- Carries a servo motor's rotor and drives a pulley or coupling. 2000 rpm, both ways; 6,000 a year.
- Datum: the motor's mounting face, z = 0, z rearward.
- Output: 28 mm h6, tip at z = -60, key 8 x 7 x 36 centred at z = -37.5 and seated 4 deep, M8 thread in the end.
- Lip seal for 30 mm, z = -4 to 3.
- Front bearing 30 x 62 x 16 at z = 5 to 21, fixed both ways, with a 30 x 1.5 circlip ahead of it. Rear bearing 25 x 52 x 15 from z = 172.
- Rotor sheets, bore 36 mm with a tongue 6 wide and 2 high, z = 33 to 143, and a 4 mm ring at each end. All must stay tight when hot.
- Encoder hub: bore 8 mm, shoulder at z = 201, drawn on by an M4 screw.
- Loads: 48 N m; 1200 N across at the key's middle; 400 N inward.

The worst sections lie at the two ends of the front bearing: the 28.6 mm circlip groove and a 29.4 mm undercut. The side load bends the undercut with 58 N m, or 23 MPa; with peak torque both come to 29 MPa combined. Plain C45 bar is strong enough, turned and then ground between centres on the seats and seal track. But it is too soft for the seal, whose lip would wear a groove in it: the track, z = -4 to 3, must be induction-hardened to at least 45 HRC before it is ground.

The diameters fall both ways from a 40 mm collar at z = 21 to 29, so every piece slides on from its own end. The collar stops the front bearing on one side and the rotor's first ring on the other.

The rotor seat is 36.09 mm, a press fit in 36 mm bores. A keyway 6.2 mm wide takes the sheets' tongues and runs out at the rear, where the sheets enter. Undercuts let the grinding wheel run out and the bearings seat square. The 8 mm stub is 18 mm long with an M4 thread in its end.

The model, in build123d:

```python
"""Shaft."""

from math import radians, tan
from build123d import *

FLANGE_T = 17
LEAD = 0.5
TAP_DRILL = {2: 1.6, 3: 2.5, 4: 3.3, 5: 4.2, 6: 5, 8: 6.8}
PITCH = {2: 0.4, 3: 0.5, 4: 0.7, 5: 0.8, 6: 1, 8: 1.25}
DRILL_POINT = 140
HOUSING_L = 170
REAR_AT = FLANGE_T + HOUSING_L
FRONT_BEARING = (30, 62, 16)
REAR_BEARING = (25, 52, 15)
FRONT_BEARING_AT, REAR_BEARING_AT = 5, 172
RETAINER_AT = FRONT_BEARING_AT + FRONT_BEARING[2]
CIRCLIP_D = 28.6
CIRCLIP_GROOVE = 1.6
STACK_AT, SHEET, SHEETS = 33, 0.5, 220
STACK_L = SHEET * SHEETS
CORE_BORE = 36
CORE_PRESS = 0.09
TONGUE_W = 6
TONGUE_H = 2
RING_T = 4
SHAFT_D, SHAFT_TIP, SHAFT_STEP, END_THREAD = 28, -60, -7, 19  # IEC 60072 diameter, h6, with a DIN 332 M8 centre
KEY_W, KEY_H, KEY_L, KEY_SEAT, KEY_AT, KEY_GRIP = 8, 7, 36, 4, -37.5, 0.03  # DIN 6885 A in a P9 seat
COLLAR_D, NECK_D, SPINDLE_D, STUB_D, STUB_L, STUB_THREAD = 40, 31, 14, 8, 18, 10
UNDERCUT_W, UNDERCUT_H, TONGUE_PLAY = 2, 0.3, 0.2
ENCODER_AT = 200
HUB_Z = 1


def lean(height, angle):
    """Height times the tangent of the angle in degrees; gives a centre's depth from half its mouth."""
    return height * tan(radians(angle))


def outline(points, plane=Plane.XY):
    """A closed sketch through the points; a third value rounds that corner."""
    with BuildSketch(plane) as sketch:
        with BuildLine():
            Polyline(*[p[:2] for p in points], close=True)
        make_face()
        for p in (p for p in points if len(p) > 2):
            fillet(sketch.vertices().sort_by_distance(p[:2])[0], p[2])
    return sketch.sketch


def section(points):
    """A half section of (radius, z), to revolve about z."""
    return outline(points, Plane.XZ)


def drill_depth(size, thread):
    return thread + 3 * PITCH[size]


def tapped_hole(size, thread):
    """The room of a blind metric thread and its drill, from z = 0 down."""
    r, deep = TAP_DRILL[size] / 2, drill_depth(size, thread)
    tip = deep + r / tan(radians(DRILL_POINT / 2))
    with BuildPart() as hole:
        revolve(section([(0, 0), (size / 2, 0), (size / 2, -thread), (r, -thread), (r, -deep), (0, -tip)]), Axis.Z)
    return hole.part


CORE_SEAT_AT, CORE_SEAT_END = STACK_AT - RING_T, STACK_AT + STACK_L + RING_T + 2
STUB_AT = ENCODER_AT + HUB_Z
SHAFT_END = STUB_AT + STUB_L
SHAFT_STEPS = [(SHAFT_D, SHAFT_STEP), (FRONT_BEARING[0] + 0.01, RETAINER_AT), (COLLAR_D, CORE_SEAT_AT), (CORE_BORE + CORE_PRESS, CORE_SEAT_END),
               (NECK_D, REAR_BEARING_AT), (REAR_BEARING[0] + 0.01, REAR_AT + 1), (SPINDLE_D, STUB_AT), (STUB_D - 0.02, SHAFT_END)]
SHAFT_GROOVES = [(CIRCLIP_D, FRONT_BEARING_AT - CIRCLIP_GROOVE, CIRCLIP_GROOVE),  # diameter, station, width; the rest let the grinding wheel run out
                 (SHAFT_D - 2 * UNDERCUT_H, SHAFT_STEP - UNDERCUT_W, UNDERCUT_W), (FRONT_BEARING[0] - 2 * UNDERCUT_H, RETAINER_AT - UNDERCUT_W, UNDERCUT_W),
                 (CORE_BORE - 2 * UNDERCUT_H, CORE_SEAT_AT, UNDERCUT_W / 2 + 0.1), (REAR_BEARING[0] - 2 * UNDERCUT_H, REAR_BEARING_AT, UNDERCUT_W), (STUB_D - 2 * UNDERCUT_H, STUB_AT, UNDERCUT_W)]
TONGUE_FLOOR = CORE_BORE / 2 - TONGUE_H - TONGUE_PLAY
CENTRES = (11, 5.5)  # mouths of the 60 degree centres at tip and stub


def shaft_profile(stock=(0,) * len(SHAFT_STEPS)):
    """The stepped outline from tip to stub, each outer edge chamfered; stock is what a step keeps for grinding."""
    points, start, sizes = [], SHAFT_TIP, [0, *(d for d, end in SHAFT_STEPS), 0]
    for k, ((d, end), more) in enumerate(zip(SHAFT_STEPS, stock)):
        r, edge, last = d / 2 + more, (LEAD if k else 2 * LEAD) + more, LEAD + more
        points += [(r - edge, start), (r, start + edge)] if d > sizes[k] else [(r, start)]
        points += [(r, end - last), (r - last, end)] if d > sizes[k + 2] else [(r, end)]
        start = end
    return points


with BuildPart() as shaft:
    revolve(section([(0, SHAFT_TIP), *shaft_profile(), (0, SHAFT_END)]), Axis.Z)
    for d, at, width in SHAFT_GROOVES:
        revolve(section([(d / 2, at), (COLLAR_D, at), (COLLAR_D, at + width), (d / 2, at + width)]), Axis.Z, mode=Mode.SUBTRACT)
    with BuildSketch(Plane((0, SHAFT_D / 2 - KEY_SEAT, KEY_AT), x_dir=(0, 0, 1), z_dir=(0, 1, 0))):
        SlotOverall(KEY_L - KEY_GRIP, KEY_W - KEY_GRIP)
    extrude(amount=KEY_H, mode=Mode.SUBTRACT)
    with BuildSketch(Plane((0, TONGUE_FLOOR, (STACK_AT + CORE_SEAT_END) / 2), x_dir=(0, 0, 1), z_dir=(0, 1, 0))):  # way for the laminations' tongues
        SlotCenterToCenter(CORE_SEAT_END - STACK_AT, TONGUE_W + TONGUE_PLAY)
    extrude(amount=2 * TONGUE_H, mode=Mode.SUBTRACT)
    for place, size, thread, mouth in ((Pos(0, 0, SHAFT_TIP) * Rot(180, 0, 0), 8, END_THREAD, CENTRES[0]), (Pos(0, 0, SHAFT_END), 4, STUB_THREAD, CENTRES[1])):
        with Locations(place):
            add(tapped_hole(size, thread), mode=Mode.SUBTRACT)
            Cone(0, mouth / 2, lean(mouth / 2, 60), align=(Align.CENTER, Align.CENTER, Align.MAX), mode=Mode.SUBTRACT)

result = shaft.part
```
